A folding spray lance swings on this bracket beside a drone's rear leg. The origin is where leg and crossbar axes meet; x is forward, y outboard.

- Leg clamp: bored 30 mm, free from y = 22 to 42. A 5 mm bolt crosses it at y = 32, tilted 33.6° from level, the opposite way on the other side.
- Lance: turns on an upright axis at x = -20, y = 80. Its root is 29.8 mm high and takes an 8 mm shoulder screw from above and below, with heads 21.9 mm from mid-height.
- A sprung ring on the lance, 31 to 46 mm across, presses toward the axis with 330 N. It rests 16 mm from it and can back off 3.5 mm.
- The lance must hold at 121° (spread) and -2.8° (stowed) from forward.
- A 5 mm upright stop pin stands at x = -7.5, y = 68.9.
- Hose and lead pass at x = -32.
- Load: 10 N m of bending.
- One design for both sides, 40,000 a year.

The lance needs two firm positions and no tools, and the sprung ring can give both if the bracket is shaped as a cam. The edges of its two ears have a flat 16 mm from the axis at each position and a 19 mm round between them. To leave a flat, the ring must climb 3 mm, within its 3.5. Each flat runs 10.2 mm past its middle before it meets the round, so it holds about 330 N x 10.2 mm = 3.4 N m.

It is a die casting in A380, with the stowed flats milled and the holes for axis and stop pin reamed. The ears are about 5.5 mm thick at the axis and fit between the lance's root and the screw heads.

The stop pin departs from the brief. The hole of a 5 mm pin at x = -7.5, y = 68.9 would be too near the stowed flat: 2.94 mm from its centre, less its radius of 2.48 mm, leaves a wall of 0.46 mm, which the pressed-in pin can crack and the spread lance pushes on. So the ears have a 3.97 mm hole for a 4 mm pin at x = -7.9, y = 68.6. Its centre is 3.36 mm from the flat, which leaves 1.4 mm, and the pin still stops the lance at 121°. The lance's designer is asked to change the pin to 4 mm, 40 mm long, at that place.

A hollow 30 mm stub, 20.5 mm long, goes into the leg clamp like the end of a tube. It has bolt holes at both tilts, so one piece serves left and right. A 76 mm disc joins stub and ears, with an opening in its rear edge for hose and lead.

The model, in CadQuery:

```python
"""Lance knuckle. On the crossbar's axis, y outward from the leg. Two flats on its ears hold the lance spread or stowed."""

from math import atan2, cos, degrees, radians, sin, sqrt, tan
import cadquery as cq

LEG_LEAN = 12.5
REAR_RAKE = -33
BAR_D = 30
BAR_GAP = 22
KNUCKLE_BOLT_X = 32
LANCE_HEADING = 121
LANCE_FOLD = 123.8
KNUCKLE_FACE, LANCE_PIVOT, KNUCKLE_EAR, CAM_FLAT, CAM_R = 42.5, (-20, 80), (15.2, 21), 16, 19


def polar(r, angle, centre=(0, 0)):
    return centre[0] + r * cos(radians(angle)), centre[1] + r * sin(radians(angle))


def turned(profile):
    """A solid of revolution about the y axis, from (radius, height) points."""
    return cq.Workplane("XY").polyline(profile).close().revolve(360, (0, 0, 0), (0, 1, 0))


STOP_PIN = (-16, -4.5)  # beside the root's tail when the lance is spread; 4 mm, to leave a wall beside the stowed flat
stop_pin = polar(STOP_PIN[1], LANCE_HEADING + 90, polar(STOP_PIN[0], LANCE_HEADING, LANCE_PIVOT))
_across = degrees(atan2(-sin(radians(REAR_RAKE)), cos(radians(REAR_RAKE)) * cos(radians(LEG_LEAN))))
_half_flat = degrees(atan2(sqrt(CAM_R ** 2 - CAM_FLAT ** 2), CAM_FLAT))
CAM = [polar(CAM_R, LANCE_HEADING - LANCE_FOLD + _half_flat + (LANCE_FOLD - 2 * _half_flat) * k / 6, LANCE_PIVOT) for k in range(7)] + [polar(CAM_R, LANCE_HEADING + _half_flat, LANCE_PIVOT)]
CAM_FOOT = (CAM[0][0] - (CAM[0][1] - KNUCKLE_FACE - 7) * tan(radians(LANCE_FOLD - LANCE_HEADING)), KNUCKLE_FACE + 7)  # where the milled flat runs out

face = KNUCKLE_FACE
lean = 70 * tan(radians(0.6))

# flange, with a drafted notch between the ears
flange = turned([(0, face), (38, face), (37.6, face + 4.5), (0, face + 4.5)])
flange = flange.faces(">Y").edges("%CIRCLE").fillet(1.5)
notch = (
    cq.Sketch()
    .polygon([(-45, -14), (-21, -13), (-21, 13), (-45, 14), (-45, -14)])
    .vertices(">X")
    .fillet(5)
    .reset()
)
flange = flange.cut(cq.Workplane("XZ", origin=(0, face + 5, 0)).placeSketch(notch).extrude(6, taper=3))

# spigot in the crossbar
spigot = turned([(BAR_D / 2, face), (BAR_D / 2, BAR_GAP), (12, BAR_GAP), (11.2, face)])

# ears
plate = (
    cq.Workplane("XY")
    .polyline([(20, face), (19, CAM_FOOT[1]), CAM_FOOT, *CAM, (-42, face)])
    .close()
    .extrude(30)
    .edges("|Z")
    .edges(cq.selectors.NearestToPointSelector((*CAM_FOOT, 15)))
    .fillet(6.5)
)
side = (
    cq.Workplane("YZ")
    .polyline([
        (face, KNUCKLE_EAR[0] - 0.2),
        (face + 70, KNUCKLE_EAR[0] - 0.2 + lean),
        (face + 70, KNUCKLE_EAR[1] + 0.3 - lean),
        (face, KNUCKLE_EAR[1] + 0.3),
    ])
    .close()
    .extrude(60, both=True)
)
plate = plate.intersect(side)

part = flange.union(spigot).union(plate).union(plate.mirror("XY"))

# lance pivot and stop pin
for at, d in ((LANCE_PIVOT, 8.05), (stop_pin, 3.97)):
    part = part.cut(cq.Workplane("XY").center(*at).circle(d / 2).extrude(22, both=True))

# one for each side of the aircraft
bolt = cq.Workplane("YZ", origin=(0, KNUCKLE_BOLT_X, 0)).circle(5.1 / 2).extrude(BAR_D / 2 + 2, both=True)
for angle in (_across, -_across):
    part = part.cut(bolt.rotate((0, 0, 0), (0, 1, 0), angle))

result = part
```
